This shaft carries a gear motor's torque out of a sealed housing to a bevel pinion. z counts from the gearbox's face.

- Motor: 8 mm shaft, 20 long, with a 2 x 2 x 14 key centred at z = 11.5, 0.8 proud. A boss round it ends at z = 2.5.
- Bearings: 12 x 21 x 5 at z = 3, floating; 10 x 22 x 6 at z = 30, which takes thrust both ways. The housing is 19 mm wide between them.
- Lip seal for 10 mm at z = 38 to 45.
- Pinion: bore 10, z = 52 to 69.8, with a 3 x 3 x 14 key and a 1 mm shim behind it. Its teeth push at z = 68.5, on a 13.5 mm radius.

Torque is 3 N m, 5 at peak, at 60 rpm. Grease, and perhaps sea water, lies beyond the seal. Ten a year.

The motor end is a sleeve and the pinion end a solid journal, turned in one piece from cold-drawn 316, with bearing and seal seats ground.

An 8 mm socket, 18 mm deep, takes the motor shaft. Its 2 mm keyway is broached from the open end and runs out in a 3 mm cross hole at z = 19, just past the key. The sleeve is 16 mm across in the 19 mm housing, and steps down to 12 and 10 mm for the bearings, with a low shoulder at each.

Two circlip grooves, 9.6 mm across, hold the front bearing against its shoulder and back up the pinion's shim.

The pinion overhangs. At peak, 5 N m on 13.5 mm gives 370 N, 382 with the radial part. Over 32 mm to the first groove that is 12.2 N m, or 140 MPa on 87 mm3. Yield is 380, but the groove is a notch, so the peak is for short pulls only.

CAD program (build123d, mm):

```python
"""Track motor shaft."""

from math import radians, tan
from build123d import *

EDGE, LEAD_IN = 0.5, 0.3  # chamfers of turned edges, and of the socket's mouth
CENTRE_D = 2  # centre holes of the ground shafts
X = Vector(1, 0, 0)
Z = Vector(0, 0, 1)


def facing(at, normal, x=None):
    """The place of a hole, screw or turned piece: its z axis points along normal."""
    return Plane(origin=at, z_dir=normal, x_dir=x).location


CLEATS, CLEAT_PITCH, LUGS = 20, 42, 7
WHEELBASE = (CLEATS - LUGS) * CLEAT_PITCH / 2
GEAR_MOUNT = 30
GEAR_L = 17.8
CASE_NECK = 52
SHIM_T = 1
TRACK_MOTOR = dict(d=36, gearbox=39.5, can=57, encoder=14, boss=22, boss_h=2.5, circle=28, shaft=8, out=20)
MOTOR_KEY = 2
TS_KEYWAY, TS_RUN_OUT_D, TS_RUN_OUT_Z = TRACK_MOTOR["shaft"] / 2 + 1, 3, 19
TH_FLANGE = 22
BULKHEAD_T = 8
MOTOR_Y = WHEELBASE - CASE_NECK - BULKHEAD_T - TH_FLANGE
TH_BACK_BEARING = 3
TH_BEARING = 30
TS_HUB, TS_KEY, TS_KEY_L, TS_KEY_DEEP = 16, 3, 14, 1.8
TS_RUN_OUT = facing((TS_HUB / 2, 0, TS_RUN_OUT_Z), X)
PINION_Z = WHEELBASE - MOTOR_Y - GEAR_MOUNT
TS_KEY_AT = PINION_Z + 8.5
TRACK_SHAFT_OUT = (TH_BACK_BEARING, (12, TH_BACK_BEARING + 5), (14, TH_BACK_BEARING + 5.6), (TS_HUB, TH_BEARING - 1), (13, TH_BEARING), (10, PINION_Z + GEAR_L))
TRACK_SHAFT_GROOVES = [(9.6, z, z + 1.1) for z in (TH_BEARING + 6, PINION_Z - SHIM_T - 1)]  # DIN 471, for the bearing and behind the pinion
TS_SOCKET = 18


def contour(profile, inside=False, edge=EDGE):
    """The (diameter, z) corners of a turned profile, with its outer edges chamfered; the floors of bores stay square."""
    z, steps, sign, points = profile[0], profile[1:], -1 if inside else 1, []
    for k, (d, end, *cone) in enumerate(steps):
        beside = [steps[k - 1][::2][-1] if k else None, steps[k + 1][0] if k + 1 < len(steps) else None]
        rises = [sign * (d - other) / 2 if other else min(d, 4) for other in beside]
        rises = [0 if cone or inside and rise > 4 else rise for rise in rises]
        low, high = (round(max(min(edge, rise / 3, (end - z) / 3, d / 10), 0), 1) for rise in rises)
        points += [(d - 2 * sign * low, z), (d, z + low), (cone[0] if cone else d, end - high), (cone[0] if cone else d - 2 * sign * high, end)]
        z = end
    return list(dict.fromkeys(points))


def half_section(outside, inside=None, grooves=()):
    """The sketch that a turned piece is revolved from. An inside that starts above the piece's end is a flat-bottomed bore."""
    outer = contour(outside)
    inner = contour(inside, True) if inside else [(0, outer[-1][1])]
    if not inside:
        inner = [(0, outside[0])] + inner
    elif inside[0] > outside[0]:
        inner = [(0, outside[0]), (0, inside[0]), (inside[1][0], inside[0])] + inner[2:]
    with BuildSketch(Plane.XZ) as section:
        Polygon(*[(d / 2, z) for d, z in outer + inner[::-1]], align=None)
        for d, start, end in grooves:
            with Locations((d / 2, start)):
                Rectangle(10, end - start, align=Align.MIN, mode=Mode.SUBTRACT)
    return section.sketch


def drilled(d, depth, thread=None, point=140):
    """A blind hole below z = 0 with the drill's point; thread is (size, depth) of its tapped part."""
    mouth = [(thread[0] / 2, 1), (thread[0] / 2, -thread[1]), (d / 2, -thread[1])] if thread else [(d / 2, 1)]
    with BuildPart() as hole:
        with BuildSketch(Plane.XZ):
            Polygon((0, 1), *mouth, (d / 2, -depth), (0, -depth - d / 2 / tan(radians(point / 2))), align=None)
        revolve(axis=Axis.Z)
    return hole.part


def centre_hole(profile):
    """In the upper end of a turned profile."""
    with BuildPart() as hole:
        with Locations((0, 0, profile[-1][1])):
            Cone(0, CENTRE_D / 2, CENTRE_D / 2 / tan(radians(30)), align=(Align.CENTER, Align.CENTER, Align.MAX))
    return hole.part


def bar(d, length, start=0.0):
    with BuildPart() as round_bar:
        with Locations((0, 0, start + length / 2)):
            Cylinder(d / 2, length)
    return round_bar.part


def bored(d, depth):
    return bar(d, depth + 1, -depth)


def socket(d, depth, lead_in=LEAD_IN):
    """A flat-bottomed bore below z = 0, with a lead-in."""
    with BuildPart() as hole:
        with BuildSketch(Plane.XZ):
            Polygon((0, 0), (d / 2 + lead_in, 0), (d / 2, -lead_in), (d / 2, -depth), (0, -depth), align=None)
        revolve(axis=Axis.Z)
    return hole.part


def keyway(radius, at, length, width, depth):
    """A round-ended keyway on the +x side of a shaft."""
    with BuildPart() as way:
        with BuildSketch(Plane((radius - depth, 0, at), Z, X)):
            SlotOverall(length, width)
        extrude(amount=2 * depth)
    return way.part


with BuildPart() as shaft:
    revolve(half_section(TRACK_SHAFT_OUT, grooves=TRACK_SHAFT_GROOVES), Axis.Z)
    add(centre_hole(TRACK_SHAFT_OUT), mode=Mode.SUBTRACT)
    with Locations(facing((0, 0, TRACK_SHAFT_OUT[0]), -Z)):
        add(drilled(TRACK_MOTOR["shaft"], TS_SOCKET), mode=Mode.SUBTRACT)
        add(socket(TRACK_MOTOR["shaft"], 1), mode=Mode.SUBTRACT)
    with Locations(TS_RUN_OUT):
        add(bored(TS_RUN_OUT_D, TS_HUB / 2), mode=Mode.SUBTRACT)
    Box(TS_KEYWAY, MOTOR_KEY, TS_RUN_OUT_Z, align=(Align.MIN, Align.CENTER, Align.MIN), mode=Mode.SUBTRACT)
    add(keyway(5, TS_KEY_AT, TS_KEY_L, TS_KEY, TS_KEY_DEEP), mode=Mode.SUBTRACT)

result = shaft.part
```
